Four small supports inside the top edge of a robot's outer wall carry the rim of its deck. The wall is 2 mm aluminium sheet, 5052, painted only after the support is on it, and no fastener of the support may show outside; the deck, 2 mm thick, rests on the wall's top edge and is held to each support by one countersunk M3 × 6 screw, 11 mm in from the wall's inner face. Someone leaning on the rim can put 130 N on a single support, and decks come off for service; 400 supports a year.

With no fastener allowed outside, the support is spot-welded to the wall, so it is 5052 too and goes through the paint with it.

It is an angle with two 20 mm legs, 16 wide: one leg lies on the wall, the other under the deck, with a tapped M3 hole 11 mm in. The sheet is 3 mm thick. That gives the screw six turns where 2 mm would give four, and the M3 × 6 passes the 2 mm deck and still fills the thread.

Leaning on it bends the leg at the wall: 130 N × 11 mm = 1.43 N m on 16 × 3²/6 = 24 mm³, or 60 MPa, about a third of yield.

Laser, one bend and a tap make it. The tapped hole is plugged while the wall is painted, as a coat of paint in an M3 thread would jam the deck's screw. The blanks are small enough to nest in offcuts of 3 mm sheet.

CAD program (build123d, mm):

```python
"""White cleat. x = 0 lies on the skin, z = 0 under the deck.."""

import math
from build123d import *

CLEAT_W, CLEAT_LEG, CLEAT_HOLE = 16, 20, 11  # welded inside the skins' top edge, for the deck's screws
PLATE_T = 3


def bent(points, t):
    """Section of a bent sheet. One face runs through the points, the metal lies to their left, inside radius t."""
    p = [Vector(q) for q in points]
    ways = [(b - a).normalized() for a, b in zip(p, p[1:])]
    lefts = [Vector(-w.Y, w.X) for w in ways]
    edges = [Edge.make_line(p[0], p[0] + lefts[0] * t), Edge.make_line(p[-1], p[-1] + lefts[-1] * t)]
    for depth in (0, t):
        at = p[0] + lefts[0] * depth
        for k in range(1, len(p) - 1):
            turn = math.atan2(ways[k - 1].cross(ways[k]).Z, ways[k - 1].dot(ways[k]))
            radius = 2 * t if turn > 0 else -t
            centre = p[k] - ways[k - 1] * radius * math.tan(turn / 2) + lefts[k - 1] * radius
            a, b, c = (centre - n.normalized() * (radius - depth) for n in (lefts[k - 1], lefts[k - 1] + lefts[k], lefts[k]))
            edges += [Edge.make_line(at, a), Edge.make_three_point_arc(a, b, c)]
            at = c
        edges.append(Edge.make_line(at, p[-1] + lefts[-1] * depth))
    return Face(Wire.combine(edges)[0])


with BuildPart() as part:
    with BuildSketch(Plane.XZ):
        add(bent([(0, -CLEAT_LEG), (0, 0), (-CLEAT_LEG, 0)], PLATE_T))
    extrude(amount=CLEAT_W / 2, both=True)
    with Locations((-CLEAT_HOLE, 0)):
        Hole(3 / 2)

result = part.part
```
